In a small slipping clutch, this plate passes a spring's force on to a friction ring and keeps the spring and nut from being turned by the slip.

1. It sits on a brass stem of 10 mm diameter with two flats 8.5 mm apart, and must turn with it yet slide along it.
2. Below it lies the friction ring, 10.2 mm bore and 21 mm outside.
3. Above it a disc spring, 20 mm outside, presses with about 250 N on its outer edge.
4. The clutch slips at 1.5 N m, of which this face takes half.
5. A cap leaves a 22 mm bore round it, and the nut's thread allows up to 1.5 mm of thickness.
6. It works for years in a bed, in damp air, without care.

Yearly need: ten.

Rust would change the friction, so the plate is 304 stainless steel. A flat profile with a shaped hole suits laser cutting, which needs no tool for ten pieces. Tumbling then takes off the burrs that would score the friction ring.

The outside is 21 mm, equal to the ring, so the whole lining is covered and 0.5 mm remains to the cap. The spring's edge bears at 20 mm, over the lining, so 1 mm of thickness is enough and stays within the thread's room.

The hole is a 10.2 mm circle cut off by two flats 8.7 mm apart. That leaves 0.1 mm on each side of the stem, so the plate slides as the nut is set. Half the slip torque, 0.75 N m, bears on two corners about 2.6 mm off the middle: 0.75 / (2 x 0.0026) is some 140 N each.

CAD program (CadQuery, mm):

```python
"""Pressure plate."""

import cadquery as cq

STEM_D = 10
STEM_FLATS = 8.5
HUB_D = 21
PRESSURE_T = 1
CLUTCH_BORE = 10.2

# keyed on the stem's flats
bore = (
    cq.Workplane("XY")
    .circle(CLUTCH_BORE / 2)
    .extrude(PRESSURE_T)
    .intersect(
        cq.Workplane("XY")
        .rect(HUB_D, STEM_FLATS + CLUTCH_BORE - STEM_D)
        .extrude(PRESSURE_T)
    )
)

result = cq.Workplane("XY").circle(HUB_D / 2).extrude(PRESSURE_T).cut(bore)
```
